A small petrol engine must idle without turning the helicopter's rotor, then take up the drive by itself as it speeds up. This is the driving half. Datum: the engine's axis, at the top face of the fan hub.

- Fan hub: 30 mm in diameter, with a centring spigot 11.96 mm in diameter and 3 mm high, and two M4 threads at 10 mm radius. The shoes must not rub on it.
- Drum: lined bore of 48 mm, from 1 mm below the datum to a ceiling at 10.5 mm. Screw heads must clear the ceiling too.
- A 4 mm pin hangs from the drum. Its 4 × 9 × 4 mm bearing must be held from 3.2 to 7.2 mm, to keep the halves concentric.
- Free at idle; begins to grip near 4,000 rpm.
- Carries 1.43 N m at 12,000 rpm.
- Production: 40 a year.

Separate shoes need pivots and springs. One plate of 42CrMo4 can be all three: two milled slots free a pair of shoes, each joined to the core by a thin neck that acts as its spring.

The disc is 47.7 mm across, 0.15 mm clear of the liner all round, and 7.5 mm thick. That leaves 3 mm under the ceiling for low screw heads. A 6 mm hole at each slot's root leaves a neck of 1.75 mm and spreads its bending.

At 4,000 rpm a 16 g shoe pulls about 47 N, enough by estimate to bend the neck across the gap. At 12,000 rpm some 380 N is left to press each shoe on the liner. With a friction of 0.2 that gives 2 × 380 × 0.2 × 0.024 = 3.6 N m, against 1.43. The engaging speed needs a test.

A 12 mm recess below fits the spigot, and a 9 mm seat above it holds the pin's bearing.

CAD program (CadQuery, mm):

```python
"""Clutch. One piece with two shoes. At idle they clear the liner; at speed each swings out about the neck beside its root hole."""

import math
import cadquery as cq

CLEAR = {4: 4.5}
SEATS = {"684": 9 - 0.01}  # M7
LEAD = 0.3  # lead-in of every seat and shaft end
CLUTCH_D = 48
CLUTCH_T = 7.5
CLUTCH_SCREW_R = 10
CLUTCH_PILOT = (12, 3.2)
SHOE_GAP = 0.15


def polar(r, degrees):
    return (r * math.cos(math.radians(degrees)), r * math.sin(math.radians(degrees)))


slot_r, slot_w, sweep = 16.2, 4.4, 145
half = slot_w / 2
inner, outer = slot_r - half, slot_r + half

# The slot runs round to the x axis, then straight out through the rim
root = polar(slot_r, -sweep)
back = polar(half, -sweep - 90)
bend = polar(half, 135)
slot = (
    cq.Workplane("XY")
    .moveTo(*polar(inner, -sweep))
    .threePointArc(polar(inner, -sweep / 2), (inner, 0))
    .threePointArc((slot_r + bend[0], bend[1]), (slot_r, half))
    .lineTo(CLUTCH_D, half)
    .lineTo(CLUTCH_D, -half)
    .lineTo(math.sqrt(outer**2 - half**2), -half)
    .threePointArc(polar(outer, -sweep / 2), polar(outer, -sweep))
    .threePointArc((root[0] + back[0], root[1] + back[1]), polar(inner, -sweep))
    .close()
    .extrude(CLUTCH_T)
)

clutch = (
    cq.Workplane("XY")
    .circle(CLUTCH_D / 2 - SHOE_GAP)
    .extrude(CLUTCH_T)
)
screws = (
    cq.Workplane("XY")
    .pushPoints([(CLUTCH_SCREW_R, 0), (-CLUTCH_SCREW_R, 0)])
    .circle(CLEAR[4] / 2)
    .extrude(CLUTCH_T)
)
clutch = clutch.cut(screws)

for start in (15, 195):
    root_hole = (
        cq.Workplane("XY")
        .moveTo(*polar(slot_r + 2.9, start))
        .circle(3)
        .extrude(CLUTCH_T)
    )
    clutch = clutch.cut(slot.rotate((0, 0, 0), (0, 0, 1), start + sweep)).cut(root_hole)

# Bearing seat from the top and pilot from below, each with its lead-in
seat_r = SEATS["684"] / 2
pilot_r, pilot_depth = CLUTCH_PILOT[0] / 2, CLUTCH_PILOT[1]
bore = (
    cq.Workplane("XZ")
    .polyline([
        (0, 0),
        (pilot_r + LEAD, 0),
        (pilot_r, LEAD),
        (pilot_r, pilot_depth),
        (seat_r, pilot_depth),
        (seat_r, CLUTCH_T - LEAD),
        (seat_r + LEAD, CLUTCH_T),
        (0, CLUTCH_T),
    ])
    .close()
    .revolve(360, (0, 0, 0), (0, 1, 0))
)

result = clutch.cut(bore)
```
